- Closes a motor's terminal box and carries its electrical connectors; IP54.
- Datum: lid centre, y up, seen from outside.
- Box and gasket: 59 mm square, four M4 screws on a 45 mm square.
- Outside: a cable receptacle of about 0.12 kg, centred at y = 15.5. Its 28 mm square flange has an O-ring and four M3 screws on a 22.6 mm square, outside the ring, reaching 3 mm into the lid. Its neck needs a 20 mm opening.
- Inside: a socket held by two M3 screws at x = 5.7, y = −8 and 0.5, also reaching 3 mm in.
- No screw hole may let dust or water through.
- 4,000 a year.

The M3 holes fix the thickness. Each screw reaches 3 mm in, and with room for the tap and the drill's point the hole is about 5.3 mm deep. A 6 mm plate keeps it blind, so neither the receptacle's screws nor the socket's open a leak.

Everything else is flat, so I laser-cut 5052 plate and need no die. The outline is 60 mm square with 4 mm corners, covering the gasket with 0.5 mm to spare on each side. A 1 mm bevel takes the sharp edge off the outside. The 20 mm opening is cut in the same pass.

The four lid screws have 4.5 mm clearance holes. The M3 holes are then drilled and tapped, four from outside and two from inside. At 6 mm the plate is also stiff enough to press the gasket evenly between screws.

The model, in CadQuery:

```python
"""Lid."""

from math import radians, tan
import cadquery as cq

CLEAR = {3: 3.4, 4: 4.5, 5: 5.5}
PITCH = {3: 0.5, 4: 0.7, 5: 0.8, 6: 1, 10: 1}
DRILL_POINT = 140
LID_W = 60
LID_T = 6
LID_CORNER = 4
LID_BEVEL = 1
LID_PITCH = 45
LID_SCREW = 4
SOCKET_HOLES = [(5.7, -8), (5.7, 0.5)]
PLUG_Y = 15.5
PLUG_FLANGE_T = 3
PLUG_PITCH = 22.6
PLUG_SCREW = 3
PLUG_SCREW_L = 6
PLUG_HOLE_D = 20


def square(pitch):
    return [(sx * pitch / 2, sy * pitch / 2) for sx, sy in ((1, 1), (-1, 1), (-1, -1), (1, -1))]


def tap_depths(thread, reach):
    """Depth of thread and of drilled hole for a screw that reaches so far in."""
    return reach + 1.6 * PITCH[thread], reach + 3.6 * PITCH[thread]


def tapped_hole(thread, reach):
    """A blind tapped hole below z = 0, as a cutter."""
    tapped, drilled = tap_depths(thread, reach)
    core = (thread - PITCH[thread]) / 2
    return (
        cq.Workplane("XZ")
        .polyline([(0, 1), (thread / 2, 1), (thread / 2, -tapped), (core, -tapped), (core, -drilled),
                   (0, -drilled - core / tan(radians(DRILL_POINT / 2)))])
        .close()
        .revolve(360, (0, 0, 0), (0, 1, 0))
    )


PLUG_SCREW_REACH = PLUG_SCREW_L - PLUG_FLANGE_T
PLUG_HOLES = [(x, y + PLUG_Y) for x, y in square(PLUG_PITCH)]

lid = (
    cq.Workplane("XY")
    .box(LID_W, LID_W, LID_T, centered=(True, True, False))
    .edges("|Z").fillet(LID_CORNER)
    .faces(">Z").edges().chamfer(LID_BEVEL)
    .faces(">Z").workplane(origin=(0, 0, 0))
    .pushPoints(square(LID_PITCH)).hole(CLEAR[LID_SCREW])
    .faces(">Z").workplane(origin=(0, 0, 0))
    .pushPoints([(0, PLUG_Y)]).hole(PLUG_HOLE_D)
)

plug_tap = tapped_hole(PLUG_SCREW, PLUG_SCREW_REACH)
for x, y in PLUG_HOLES:
    lid = lid.cut(plug_tap.translate((x, y, LID_T)))      # blind, as they lie outside the O-ring

socket_tap = plug_tap.rotate((0, 0, 0), (1, 0, 0), 180)
for x, y in SOCKET_HOLES:
    lid = lid.cut(socket_tap.translate((x, y, 0)))      # for the socket

result = lid
```
